Design the piece that keeps a ball bearing in the plastic frame of a turning phone stand. The bearing's outer ring is 24 mm across with its flat land starting at 21.1 mm, and it stands 0.2 mm out of the frame's lower side; the inner ring, up to 17.9 mm across, and the hub under it belong to the fixed base and must turn freely. Taking the bearing's axis as the datum, the frame offers three holes for 2 mm tapping screws on a 15.2 mm radius, at 30, 150 and 270 degrees. Fixed parts begin 4.5 mm below the bearing's face, and screw heads need part of that. The worst load is a tipping moment of 0.1 N m from a tap on the phone. Use is dry and indoors, and 100,000 are needed a year.

A moment of 0.1 N m across a 23 mm ring is only about 4 N at one edge, so stiffness and a flat face matter more than strength. I use 0.8 mm galvanised steel sheet, pierced and blanked in one stroke. It needs no bending or plating, and it leaves ample height for the screw heads.

The central hole is 21.8 mm. The plate therefore laps the outer ring by 1.1 mm all round and stays about 2 mm clear of the inner ring. Because the bearing stands 0.2 mm proud, the screws pull the plate onto the steel ring before it can settle on the frame.

The outline is a 29 mm disc with three round lobes of 3.2 mm radius, one at each screw. The 2.3 mm holes then keep about 2 mm of metal to the edge. The inside corners beside the lobes are rounded at 1.5 mm.

The model, in CadQuery:

```python
"""Bearing plate."""

import math
import cadquery as cq

CLEAR_D = 2.3
SHOULDER_D = 21.8
SHEET = 0.8
PLATE_D, PLATE_LOBE_R, PLATE_SCREW_R, PLATE_ANGLES = 29, 3.2, 15.2, (30, 150, 270)


def polar(radius, angle):
    return radius * math.cos(math.radians(angle)), radius * math.sin(math.radians(angle))


screws = [polar(PLATE_SCREW_R, angle) for angle in PLATE_ANGLES]
plate = (
    cq.Workplane("XY")
    .circle(PLATE_D / 2)
    .extrude(SHEET)
    .pushPoints(screws)
    .circle(PLATE_LOBE_R)
    .extrude(SHEET)
    .edges("|Z")
    .filter(lambda e: abs(e.Center().y) > 0.1)
    .fillet(1.5)
    .faces(">Z")
    .workplane(origin=(0, 0, 0))
    .circle(SHOULDER_D / 2)
    .pushPoints(screws)
    .circle(CLEAR_D / 2)
    .cutThruAll()
)

result = plate
```
